Three servo motors of 11 kg and 28 N·m peak sit on this part, which closes the greased gear room at the rear of a robot's forearm; 300 are needed a year. Seen from the forearm, with x to the right and y up from the shafts' common axis, the motors (130 mm flange, Ø110 pilot, four M8 on a 145 circle, Ø64 pinions) stand 96 mm out at −30°, 63° and 174°, with their faces 45 mm behind the forearm's; a Ø136 wheel turns on the axis 5 to 21 mm behind that face, and a 20 x 42 x 12 bearing that the part must hold lies from 23 to 35 mm. The forearm offers M8 threads at (−27, 96), (−65, 75), (121, 30), (−76, −59), (−34, −92), (8, −98), (128, −60) and (106, −88), and Ø8 dowels at (−47, 89) and (−56, −78). A clamp for the motors' six cables is held by two M6 in the part's right side, 150 mm from the axis, 52 and 96 mm below it and 17 mm behind the forearm's face.

Motor faces and forearm face fix the thickness at 45 mm, and the motors hide most of the rear. In iron such a plate would weigh about 14 kg at the end of a moving arm. Sand cast in A356 and milled it weighs about 5.

A Ø144 pocket, 23 mm deep, takes the wheel with 4 mm round it. The bearing's seat is sunk 12 mm into the remaining 22. Each motor has its pilot seat and a Ø68 hole, through which its Ø64 pinion passes, so a motor comes off with the pinion on.

Some fixing screws lie under motors. All heads are therefore sunk 21 mm, which leaves 24 mm of metal to clamp. An O-ring groove round each pilot keeps the grease in at the motors, and liquid gasket does so on the forearm's face. Two plugged ports let the room be filled, while the air leaves by a port high in the forearm. The dowel holes are 0.02 over size, so that the plate slides off by hand once a soft mallet has broken the gasket's bond.

The part in build123d (millimetres):

```python
"""Gear plate. z runs along the shafts' axis toward the forearm, whose face lies at z = 25; the motors' faces lie at z = -20."""

import math
from collections import namedtuple
from build123d import *

PITCH = {3: 0.5, 4: 0.7, 5: 0.8, 6: 1, 8: 1.25, 10: 1.5, 12: 1.75, 16: 2, 20: 2.5}
TAP_DRILL = {3: 2.5, 4: 3.3, 5: 4.2, 6: 5, 8: 6.8, 10: 8.5, 12: 10.2, 16: 14, 20: 17.5}
CLEARANCE = {3: 3.4, 4: 4.5, 5: 5.5, 6: 6.6, 8: 9, 10: 11, 12: 13.5, 16: 17.5, 20: 22}
COUNTERBORE = {5: 10, 6: 11, 8: 15, 10: 18, 12: 20, 16: 26, 20: 33}
GRIPS = ((42, 0.012), (80, 0.02), (180, 0.03))  # up to each diameter, a shaft is this much over a bearing's bore (k5 to m5), and a housing under its outside (N6)
FLOAT = 0.02
LEAD_IN = 0.8  # chamfer on turned edges and on the mouths of seats
CORD, GROOVE_W, GROOVE_DEPTH = 2.5, 3.2, 2  # every O-ring is squeezed 20%, and fills 77% of its groove
DRILL_POINT = math.tan(math.radians(31))  # of a 118 degree drill
X, Y, Z = Vector(1, 0, 0), Vector(0, 1, 0), Vector(0, 0, 1)


def polar(r, angle):
    return r * math.cos(math.radians(angle)), r * math.sin(math.radians(angle))


def around(r, count, first=0):
    return [polar(r, first + 360 * k / count) for k in range(count)]


def level(z):
    """The plane at that height, facing up."""
    return Plane.XY.offset(z)


def under(z):
    """The plane at that height, facing down."""
    return Plane((0, 0, z), X, -Z)


def outline(points, plane=Plane.XY):
    """A face through corners (u, v), or (u, v, radius) where they are rounded."""
    if sum(a[0] * b[1] - a[1] * b[0] for a, b in zip(points, points[1:] + points[:1])) < 0:
        points = points[::-1]
    spots, path = [Vector(*p[:2]) for p in points], []
    for k, point in enumerate(points):
        here = spots[k]
        if len(point) < 3:
            path.append([here])
            continue
        a, b = (spots[k - 1] - here).normalized(), (spots[(k + 1) % len(spots)] - here).normalized()
        half = math.radians(a.get_angle(b)) / 2
        reach = point[2] / math.tan(half)
        path.append([here + a * reach, here + (a + b).normalized() * (point[2] / math.sin(half) - point[2]), here + b * reach])
    edges = []
    for this, following in zip(path, path[1:] + path[:1]):
        if len(this) == 3:
            edges.append(Edge.make_three_point_arc(*this))
        if (following[0] - this[-1]).length > 1e-6:
            edges.append(Edge.make_line(this[-1], following[0]))
    return plane * Face(Wire(edges))


def half_section(profile, plane=Plane.XY):
    """The face that revolves about the plane's normal into a profile (r, z)."""
    return outline(profile, Plane(plane.origin, plane.x_dir, -plane.y_dir))


def normal(plane):
    return Axis(plane.origin, plane.z_dir)


def rod_of(d, plane, z0, z1):
    """A cylinder on the plane's normal, from z0 to z1."""
    return Solid.make_cylinder(d / 2, abs(z1 - z0), plane.offset(min(z0, z1)))


Holes = namedtuple("Holes", "plane points d depth kind through sink")


def clear(plane, points, screw, depth, sunk=0):
    return Holes(plane, points, CLEARANCE[screw], depth, "plain", True, (COUNTERBORE[screw], sunk) if sunk else None)


def tapped(plane, points, screw, depth, through=False):
    return Holes(plane, points, screw, depth, "tapped", through, None)


def reamed(plane, points, d, depth, through=False):
    return Holes(plane, points, d, depth, "reamed", through, None)


def interference(d):
    return next(grip for most, grip in GRIPS if d <= most)


def snug(d):
    """The bore that a bearing of that outside diameter is pressed into."""
    return d - interference(d)


def free(d):
    """The hole that slides over a dowel of that diameter."""
    return d + FLOAT


def ports(plane, points, depth, d=10):
    """Holes into a grease room, tapped for taper plugs."""
    return Holes(plane, points, d, depth, "port", True, None)


def drilled_depth(holes):
    """How deep the drill's full diameter goes."""
    return holes.depth + (1 if holes.through else 2 * PITCH[holes.d] if holes.kind == "tapped" else 1 if holes.kind == "reamed" else 0)


def drills(*sets):
    """The room that sets of holes take."""
    tools = []
    for holes in sets:
        r, (wide, sunk), deep = holes.d / 2, holes.sink or (holes.d, 0), drilled_depth(holes)
        profile = [(0, 1), (wide / 2, 1)] + ([(wide / 2, -sunk), (r, -sunk - (DRILL_POINT * (wide / 2 - r) if holes.kind == "tooling" else 0))] if sunk else [])
        if holes.kind == "tapped" and not holes.through:
            profile += [(r, -holes.depth), (TAP_DRILL[holes.d] / 2, -holes.depth), (TAP_DRILL[holes.d] / 2, -deep), (0, -deep)]
        else:
            profile += [(r, -deep), (0, -deep)]
        tool = Solid.revolve(half_section(profile), 360, Axis.Z)
        tools += [holes.plane.location * Pos(*point) * tool for point in holes.points]
    return tools


Seat = namedtuple("Seat", "plane steps blind led", defaults=(False, ()))


def seats(*sets, stock=0):
    """The room that seats take; the mouth of each has a lead-in. With stock, they are as cored."""
    tools = []
    for plane, steps, blind, led in sets:
        steps = [(d - 2 * stock, depth - (stock if blind or k < len(steps) else 0)) for k, (d, depth) in enumerate(steps, 1)]
        steps, r = [step for step in steps if step[1] > 0], steps[0][0] / 2
        if not steps:
            continue
        profile, top = [(0, 0.5), (steps[0][0] / 2, 0.5)] if stock else [(0, 0.5), (r + LEAD_IN + 0.5, 0.5), (r, -LEAD_IN)], None
        for k, (d, depth) in enumerate(steps):
            if top:
                profile += [(d / 2 + LEAD_IN, -top), (d / 2, -top - LEAD_IN)] if k in led and not stock else [(d / 2, -top)]
            profile.append((d / 2, -depth))
            top = depth
        tools.append(Solid.revolve(half_section(profile + [(0, -top)], plane), 360, normal(plane)))
    return tools


Groove = namedtuple("Groove", "plane bore")


def grooves(*sets):
    """The room that grooves take."""
    rims = [((bore + CORD - GROOVE_W) / 2, (bore + CORD + GROOVE_W) / 2, plane) for plane, bore in sets]
    return [Solid.revolve(half_section([(r0, -GROOVE_DEPTH), (r1, -GROOVE_DEPTH), (r1, 0.5), (r0, 0.5)], plane), 360, normal(plane)) for r0, r1, plane in rims]


ARM_CLAMP_SCREWS = [(22, 0), (-22, 0)]
REAR_X = 25
WRIST_MODULE, WRIST_PINION_TEETH, WRIST_GEAR_TEETH = 2, 30, 66
WRIST_MOTOR_ANGLES = {"roll": -30, "bend": 63, "twist": 174}  # round the shafts' axis, from x toward y
WRIST_MOTORS_AT = {axis: polar(WRIST_MODULE * (WRIST_PINION_TEETH + WRIST_GEAR_TEETH) / 2, angle) for axis, angle in WRIST_MOTOR_ANGLES.items()}
UNDER_ROLL_MOTOR = [(WRIST_MOTORS_AT["roll"][0] + u, WRIST_MOTORS_AT["roll"][1] + v) for u, v in (polar(46.5, angle) for angle in (-15, -60))]
PLATE_FIXING, PLATE_DOWELS = [(-27, 96), (-65, 75), (121, 30), (-76, -59), (-34, -92), (8, -98), *UNDER_ROLL_MOTOR], [(-47, 89), (-56, -78)]
WRIST_MOTOR_X, WRIST_PILOT_D, WRIST_MOTOR_SCREWS = -20, 110, around(72.5, 4, 45)  # 130 flange of a servo motor
GEAR_PLATE_Y = 150
GEAR_PLATE_OUTLINE = [(-162, -57, 12), (-100, -62, 30), (-44, -116, 30), (GEAR_PLATE_Y, -116, 12), (GEAR_PLATE_Y, 24, 20), (112, 66, 30), (112, 153, 12), (-24, 153, 12), (-30, 128, 20), (-96, 80, 30), (-162, 77, 12)]
GEAR_POCKET_Z = 2
PILOT_SEATS = [Seat(Plane((u, v, WRIST_MOTOR_X), X, -Z), [(WRIST_PILOT_D, 6), (68, REAR_X - WRIST_MOTOR_X + 1)]) for u, v in WRIST_MOTORS_AT.values()]
ROD_BEARING_SEAT = Seat(level(GEAR_POCKET_Z), [(snug(42), 12), (34, 14)], True)  # bearing 6004
PLATE_HOLES = clear(under(WRIST_MOTOR_X), [(u, -v) for u, v in PLATE_FIXING], 8, REAR_X - WRIST_MOTOR_X, sunk=21)
GREASE_PORTS = ports(under(WRIST_MOTOR_X), [(-8, 56), (-6, 35)], GEAR_POCKET_Z - WRIST_MOTOR_X, 8)
PILOT_GROOVES = [Groove(seat.plane, 116) for seat in PILOT_SEATS]
PLATE_CLAMP_AT = Plane((GEAR_PLATE_Y, -74, 8), Y, X)  # for the cable clamp, on the side at +x
GEAR_PLATE_HOLES = [PLATE_HOLES, GREASE_PORTS, tapped(PLATE_CLAMP_AT, ARM_CLAMP_SCREWS, 6, 12), reamed(level(REAR_X), PLATE_DOWELS, free(8), 12),
                    *(tapped(seat.plane, WRIST_MOTOR_SCREWS, 8, 14) for seat in PILOT_SEATS)]


def gear_plate_casting(stock=0):
    with BuildPart() as plate:
        extrude(outline(GEAR_PLATE_OUTLINE, level(WRIST_MOTOR_X)), REAR_X - WRIST_MOTOR_X)
        add(rod_of(144, Plane.XY, GEAR_POCKET_Z, REAR_X + 1), mode=Mode.SUBTRACT)
        add(seats(ROD_BEARING_SEAT, *PILOT_SEATS, stock=stock), mode=Mode.SUBTRACT)
    return plate.part


with BuildPart() as plate:
    add(gear_plate_casting())
    add(drills(*GEAR_PLATE_HOLES) + grooves(*PILOT_GROOVES), mode=Mode.SUBTRACT)

result = plate.part
```
